The hand turns on the forearm about this part, by hand, with friction. One for each prosthesis, 150 a year.

Take z up the arm from the hand's wrist face. That face has a 13 mm pilot bore and four M2.5 threads on a 17.5 mm circle. Two plastic bushes of 22 mm bore lie between z = 0 and 20.7. Next come a 1 mm steel washer and a wave spring, 22.5 mm inside and 28.5 mm outside, which must be held at 1.0 mm height to give its 200 N. A plug of 10.94 mm diameter sits in the middle, reached from the forearm side.

Everything beyond the bushes, with any screw heads, must stay inside 29.6 mm diameter and end before z = 28.5.

Worst load: 50 N across a fingertip, 187 mm from the wrist face. Sweat may reach it; mass counts.

The push bends it with 50 N x 187 mm = 9.4 N m. A tube of 21.9 mm with an 11 mm bore has a section modulus of about 970 mm³, so the stress is near 10 MPa before the screw holes are counted. Aluminium 6061 is ample and light. It also resists sweat better than the stronger 7075.

It is turned, with spigot, journal and flange in one chucking, so that they run true. The spigot is 12.96 mm across and 2 mm long. The journal is 21.92 mm, which leaves 0.08 mm in the bushes.

The spring sets the length. Bushes, washer and 1.0 mm of spring put the flange's inner face at z = 22.7. The flange is 29 mm across, which covers the spring and passes the 29.6 mm bore. At 2.8 mm thick it ends at z = 25.5, with 3 mm left for the screw heads.

Four 2.7 mm holes run the whole length, so long M2.5 screws clamp the spindle to the hand.

The part in CadQuery (millimetres):

```python
"""Wrist spindle."""

import cadquery as cq

SPINDLE_D, SPINDLE_BORE, SPINDLE_SPIGOT, SPINDLE_PCD, SPINDLE_FLANGE = 22, 11, (13, 2), 17.5, (29, 2.8)
WRIST_BUSH_FLANGE = (29, 1.2)
CUP_END = 19.5
WASHER = 1
SPRING_GAP = 1
SPINDLE_LENGTH = CUP_END + WRIST_BUSH_FLANGE[1] + WASHER + SPRING_GAP + SPINDLE_FLANGE[1]


def turned(profile):
    """A solid about z from its half section, [(radius, z), ...]."""
    return cq.Workplane("XZ").polyline(profile).close().revolve(360, (0, 0, 0), (0, 1, 0))


def wrist_spindle_profile():
    r, b, (spigot_d, spigot), (flange_d, flange) = SPINDLE_D / 2 - 0.04, SPINDLE_BORE / 2, SPINDLE_SPIGOT, SPINDLE_FLANGE
    s = spigot_d / 2 - 0.02
    return [
        (b, -spigot),
        (s - 0.3, -spigot),
        (s, 0.3 - spigot),
        (s, 0),
        (r - 0.4, 0),
        (r, 0.4),
        (r, SPINDLE_LENGTH - flange),
        (flange_d / 2, SPINDLE_LENGTH - flange),
        (flange_d / 2, SPINDLE_LENGTH),
        (b, SPINDLE_LENGTH),
    ]


result = (
    turned(wrist_spindle_profile())
    .faces(">Z")
    .workplane(origin=(0, 0, 0))
    .polarArray(SPINDLE_PCD / 2, 45, 360, 4)
    .hole(2 * 1.35)
)
```
